A cabinet door, 520 mm wide and 627 mm high, is a 1.5 mm steel sheet whose top edge is already folded back to 16 mm; its two lower corners are rounded to 25 mm. The other three sides are raw and flexible and need an edge, 150 a year. The cabinet's front lies 20 mm behind the door's outer face. Two concealed hinges have their pins 8 mm in from the left edge and 8 mm behind the outer face, 220 mm above and below the door's middle. Their fixed leaves, 3 mm thick and 20 mm high, run from the pins straight back to the cabinet. The edge must let the door open to 90 degrees and stop it there. A wire rope stay between cabinet and door goes taut two degrees before that and takes the load of a door swung open.

Folding the sheet itself round 25 mm corners would need a press tool, so the edge is a separate strip of 1.5 mm DC01. It runs down one side, along the bottom and up the other, bent to 25 mm outside at both corners and welded to the back of the door.

The strip is 14.5 mm wide. With the door's sheet that makes 16 mm, level with the folded top, and leaves 4 mm to the cabinet. It ends 3 mm below the door's top, where the fold begins.

On the hinge side two notches, 22 mm high, clear the fixed leaves with 1 mm above and below. Each starts 6.5 mm behind the outer face, which is 1.5 mm ahead of the pin, or half the leaf's thickness. When the door stands open at 90 degrees, that edge meets the leaf and stops it. It bears only about 7 mm from the pin, though: 28 N at the door's free edge, 512 mm out, makes 14 N m, and there the two mild steel leaves begin to bend. So the edge is only the limit behind the wire stay, which halts the door at 88 degrees and must be fitted before the door is used.

The model, in build123d:

```python
"""Door rim."""

from build123d import *

SHEET = 1.5
RED_W = 520
DOOR_T = 16
DOOR_R = 25
DOOR_H = 627
HINGE_IN = 8
HINGE_SPAN = 440
HINGE_L = 20
HINGE_LEAF = 3
CUT = Mode.SUBTRACT


def across(axis, level):
    """The sketch plane square to an axis: its coordinates are (y, z), (x, z) or (x, y)."""
    return {"x": Plane.YZ.offset(level), "y": Plane.XZ.offset(-level), "z": Plane.XY.offset(level)}[axis]


def row(count, pitch):
    return [(k - (count - 1) / 2) * pitch for k in range(count)]


def block(x0, x1, y0, y1, z0, z1, mode=Mode.ADD):
    with Locations(((x0 + x1) / 2, (y0 + y1) / 2, (z0 + z1) / 2)):
        Box(abs(x1 - x0), abs(y1 - y0), abs(z1 - z0), mode=mode)


def inset(points, gaps, closed=True):
    """The corners of a line whose sides are moved to their left, each by its gap."""
    corners = [Vector(*p) for p in points]
    gaps = gaps if isinstance(gaps, list) else [gaps] * len(corners)
    ways = [(b - a).normalized() for a, b in zip(corners, corners[1:] + corners[:1])]
    moved = []
    for k, corner in enumerate(corners):
        i, j = (k - 1, k) if closed else (max(k - 1, 0), min(k, len(corners) - 2))
        turn = ways[i].cross(ways[j]).Z
        step = (ways[j] * gaps[i] - ways[i] * gaps[j]) / turn if abs(turn) > 1e-9 else Vector(-ways[j].Y, ways[j].X) * gaps[j]
        moved.append(((corner + step).X, (corner + step).Y))
    return moved


def bent(path, t, axis, start, end, radii=None, frame=Location()):
    """Sheet bent along a section. The metal lies left of the path; inside radii are t unless given."""
    radii = radii or [t] * (len(path) - 2)
    lefts = [(Vector(*b) - Vector(*a)).cross(Vector(*c) - Vector(*b)).Z > 0 for a, b, c in zip(path, path[1:], path[2:])]
    other = inset(path, t, closed=False)
    plane = Plane(frame * across(axis, start).location)
    with BuildSketch(plane) as section:
        with BuildLine():
            FilletPolyline(*path, radius=[r + t * left for r, left in zip(radii, lefts)])
            FilletPolyline(*other, radius=[r + t * (not left) for r, left in zip(radii, lefts)])
            Line(path[0], other[0])
            Line(path[-1], other[-1])
        make_face()
    extrude(section.sketch, end - start, dir=plane.z_dir * (-1 if axis == "y" else 1))


def hinge_notches(x0, x1):
    """Clears the fixed hinge leaves; the notch's edge stops the door when it stands open."""
    for z in row(2, HINGE_SPAN):
        block(x0, x1, HINGE_IN - HINGE_LEAF / 2, DOOR_T, z - HINGE_L / 2 - 1, z + HINGE_L / 2 + 1, CUT)


half, top = RED_W / 2, DOOR_H / 2 - 2 * SHEET
with BuildPart() as part:
    bent([(-half, top), (-half, -DOOR_H / 2), (half, -DOOR_H / 2), (half, top)], SHEET, "y", SHEET, DOOR_T, [DOOR_R - SHEET] * 2)
    hinge_notches(-half, SHEET - half)

result = part.part
```
